A switchgear door on a woodworking machine must stop at 105 degrees, before its hinged edge levers against the frame. The stop travels with the door. Positions are from the upright pivot axis with the door shut, heights from the door's lower edge.
- The door's 1.5 mm skin has its inner face 8.5 mm outside the axis. The tray is free inside from 3 mm up.
- Behind the opening's lower edge runs a fixed sill. Its back face is 18.5 mm inside the axis, and its top edge is at 22 mm.
- Wiring ducts begin at 60 mm.
- Allow for a careless 100 N shove at the door's free edge, 494 mm from the axis.
- It must work without adjustment or loose links, in wood dust.
- One per machine, 300 a year.

I bend the stop round the pivot. A flat arc centred on the axis always crosses the sill at the same place, so it needs no link or slot. At its end a hook, folded down, meets the sill's back face at 105 degrees.

It is one piece of 4 mm S235, laser cut, with foot and hook folded, then welded in and coated with the door. The arc has a mean radius of 100 mm and passes 5 mm over the sill. The hook overlaps the sill by 17 mm.

A 100 N shove becomes 100 × 494 / 100 = 494 N at the hook. Where the arc leaves its foot, that force has a lever of about 107 mm. The 24 mm width gives 494 × 107 / (4 × 24² / 6) = 138 MPa. The sill bears on the hook about 15.5 mm below the middle of the arc's thickness, and so also twists the arc: 494 × 15.5 / (0.3 × 24 × 4²) = 66 MPa of shear. Together that is √(138² + 3 × 66²), about 180 MPa, below the steel's 235 MPa.

The foot is an angle 200 mm long, because the skin is thin: about its middle the hook's 494 N has a lever of about 142 mm, and over that length these 70 N m become a couple of about 350 N.

CAD program (build123d, mm):

```python
"""Door stay. A quadrant about the door's pivot, on an angle that is welded into the door; its hook meets the sill before the door's edge levers.
The origin is on the pivot axis, level with the arc's upper face, 31 mm above the door's lower edge; x points out of the cabinet, z up."""

from build123d import *

DOOR_SWING = 105
DOOR_T = 1.5
DOOR_FOLD = 22
PIVOT_IN = 10
KEEPER_T = 2.5
SEAL_GAP = 4
LATCH_DEEP = DOOR_FOLD + SEAL_GAP + KEEPER_T
STAY_R, STAY_W, STAY_T, STAY_H, STAY_HOOK, STAY_FOOT = 100, 24, 4, 28, 26, (30, 230)  # door stay
Z = Vector(0, 0, 1)


def fold(line, t, plane, length, mode=Mode.ADD):
    """Bent sheet: line runs along one face, the metal lies on its left, and the inside radius is t."""
    near = [Vector(p) for p in line]
    ways = [(b - a).normalized() for a, b in zip(near, near[1:])]
    pairs = list(zip(ways[:1] + ways, ways + ways[-1:]))
    far = [p + Z.cross(a + b) * (t / (1 + a.dot(b))) for p, (a, b) in zip(near, pairs)]
    with BuildSketch(plane) as section:
        Polygon(*[(p.X, p.Y) for p in near + far[::-1]], align=None)
        for p, q, (a, b) in list(zip(near, far, pairs))[1:-1]:
            outside, inside = (p, q) if a.cross(b).Z > 0 else (q, p)
            for corner, radius in ((inside, t), (outside, 2 * t)):
                fillet(section.vertices().sort_by_distance(corner)[0], radius)
    extrude(section.sketch, length, mode=mode)


(near, far), skin, sill = STAY_FOOT, PIVOT_IN - DOOR_T, PIVOT_IN - LATCH_DEEP - STAY_T
hook = Plane(Rot(0, 0, -DOOR_SWING) * Plane.XZ.offset(STAY_R - STAY_W / 2).location)
with BuildPart() as p:
    with BuildSketch(Plane.YZ), Locations((-STAY_R, -STAY_T / 2)):
        Rectangle(STAY_W, STAY_T)
    revolve(axis=-Axis.Z, revolution_arc=DOOR_SWING)
    fold([(skin, -STAY_H), (skin, 0), (skin - STAY_H, 0)], STAY_T, Plane.XZ.offset(near), far - near)
    fold([(0, 0), (sill, 0), (sill, -STAY_HOOK)], STAY_T, hook, STAY_W)

result = p.part
```
